Hot gas from a breaker's arc chute leaves upward at up to 6 bar. Design the vented cap over each pole. In mm: x from the pole's middle, y from the case's front face, z from its top.

- Case: opening 103 wide, y 16 to 113; M5 threads at x ±24, y 8 and 121. The next pole is 115 away.
- Baffle, to be held down: rim 87.8 wide, top at z −12; middle, 69 wide, to −6, spine to 0. It has twelve pairs of slots, x ±3 to ±29, 7 apart from y 24.5. The gas must zigzag through both.
- Two side cheeks hang from the cap: inner faces x ±44, 2.9 mm tapping screws at y 34 and 94, z −6.5.
- Connector pegs sweep over at x ±33.5 to ±47.5, z 8.5. A wall above y 11 to 14 ends at z 7.5.

Volume: 9,000 a year.

Six bar on 103 x 97 mm lifts the cap with up to 6.0 kN, or 1.5 kN on each of four M5 screws. It must also insulate beside an arc, so it is compression moulded in BMC, a glass-filled polyester.

The plate is 111 x 127 mm and 6 mm thick, which leaves 4 mm to the next cap. Height goes where nothing passes: a grille 65 wide and two outer ribs rise to 14 mm, and the connector pegs run in the lanes between. The front 16 mm stays low for the wall above, and the screw heads sit 2 mm deep for the same reason.

The grille has twelve pairs of slots, 4 mm wide, each 3.5 mm behind a slot of the baffle. So the gas has to turn.

Underneath, two ribs reach down 12 mm and press on the baffle's rim. They are 9 mm thick, enough for the pilot holes of the cheeks' screws.

The model, in FreeCAD:

```python
"""Chute cap. Lies on the case at z = 0, ribbed and screwed down for 6 bar. The case's front face is y = 126 here. The gas leaves upward through its slots; the pegs of the raised connectors pass beside the grille."""

import FreeCAD as App
import Part
from FreeCAD import Vector
from math import radians, sqrt, tan

SIDES = (1, -1)
DRAFT = 0.5
CASE_FRONT = 126
CASE_BACK = 255
CASE_LEDGE = 16
CASE_TOP = 349
CELL_HALF = 51.5
CHUTE_SCREW_X, CHUTE_SCREW_Y = (24, -24), (CASE_FRONT + CASE_LEDGE / 2, CASE_BACK - CASE_LEDGE / 2)
CHUTE_HALF = 44
ARC_PLATES = 12
ARC_PITCH = 7
ARC_FIRST = 147
CHUTE_CAP_T = 6
CAP_SEAT = 4
CAP_HIGH = 14
CHEEK_SCREWS = [(y, 342.5) for y in (160, 220)]
CHUTE_Y, CAP_RIB, VENT_HALF = (CASE_FRONT + CASE_BACK) / 2, (9, 47.5, 12), 29  # the rib's width, half length and depth


def about(middle, half):
    return middle - half, middle + half


def window(us, vs, r=0, inset=0):
    """A rectangle with corners rounded by r, drawn in by inset."""
    (u0, u1), (v0, v1) = sorted(us), sorted(vs)
    u0, u1, v0, v1 = u0 + inset, u1 - inset, v0 + inset, v1 - inset
    if not r:
        corners = [Vector(u0, v0), Vector(u1, v0), Vector(u1, v1), Vector(u0, v1)]
        return Part.makePolygon(corners + corners[:1])
    r -= inset
    m = r * (1 - sqrt(0.5))
    edges = [
        Part.LineSegment(Vector(u0 + r, v0), Vector(u1 - r, v0)),
        Part.Arc(Vector(u1 - r, v0), Vector(u1 - m, v0 + m), Vector(u1, v0 + r)),
        Part.LineSegment(Vector(u1, v0 + r), Vector(u1, v1 - r)),
        Part.Arc(Vector(u1, v1 - r), Vector(u1 - m, v1 - m), Vector(u1 - r, v1)),
        Part.LineSegment(Vector(u1 - r, v1), Vector(u0 + r, v1)),
        Part.Arc(Vector(u0 + r, v1), Vector(u0 + m, v1 - m), Vector(u0, v1 - r)),
        Part.LineSegment(Vector(u0, v1 - r), Vector(u0, v0 + r)),
        Part.Arc(Vector(u0, v0 + r), Vector(u0 + m, v0 + m), Vector(u0 + r, v0)),
    ]
    return Part.Wire([edge.toShape() for edge in edges])


def slot(x, ys, wide, inset=0):
    """A slot along y between two centres, drawn in by inset."""
    y0, y1 = sorted(ys)
    r = wide / 2 - inset
    edges = [
        Part.LineSegment(Vector(x + r, y0), Vector(x + r, y1)),
        Part.Arc(Vector(x + r, y1), Vector(x, y1 + r), Vector(x - r, y1)),
        Part.LineSegment(Vector(x - r, y1), Vector(x - r, y0)),
        Part.Arc(Vector(x - r, y0), Vector(x, y0 - r), Vector(x + r, y0)),
    ]
    return Part.Wire([edge.toShape() for edge in edges])


def layer(z0, z1, draft, outline, *sizes):
    """A solid on an outline from z0 to z1; it narrows by the draft on the way."""
    start = outline(*sizes).translated(Vector(0, 0, z0))
    end = outline(*sizes, inset=abs(z1 - z0) * tan(radians(draft))).translated(Vector(0, 0, z1))
    return Part.makeLoft([start, end], True, True)


def vent_slots(shift):
    """A pair for each arc plate, so many pitches behind it."""
    return [
        layer(CAP_HIGH, 0, 1, window, (s * 3, s * VENT_HALF), about(ARC_FIRST + (k + shift) * ARC_PITCH, 2), 1)
        for s in SIDES
        for k in range(ARC_PLATES)
    ]


screws, long = [(x, y) for x in CHUTE_SCREW_X for y in CHUTE_SCREW_Y], about(CHUTE_Y, CAP_RIB[1])

cap = layer(0, CHUTE_CAP_T, 2, window, about(0, CELL_HALF + 4), (CASE_FRONT + 1, CASE_BACK - 1), 4)
ribs = [layer(CHUTE_CAP_T, CAP_HIGH, 1, window, about(0, VENT_HALF + 3.5), long, 2)]
cuts = []
for s in SIDES:
    ribs.append(layer(0, -CAP_RIB[2], DRAFT, window, (s * (CHUTE_HALF - CAP_RIB[0]), s * CHUTE_HALF), long))
    ribs.append(layer(CHUTE_CAP_T, CAP_HIGH, DRAFT, window, about(s * CELL_HALF, 2.5), long, 1))
    for y, z in CHEEK_SCREWS:
        cuts.append(Part.makeCylinder(2.3 / 2, CAP_RIB[0], Vector(s * CHUTE_HALF, y, z - CASE_TOP), Vector(-s, 0, 0)))
cap = cap.multiFuse(ribs).removeSplitter()

cuts += vent_slots(1)
for x, y in screws:
    cuts.append(layer(CHUTE_CAP_T, CAP_SEAT, 2, slot, x, (y, y + (10 if y > CHUTE_Y else -10)), 10.5))
cap = cap.cut(cuts)
cap = cap.cut([Part.makeCylinder(5.5 / 2, 60, Vector(x, y, -30)) for x, y in screws])

result = cap.removeSplitter()
Part.show(result)
```
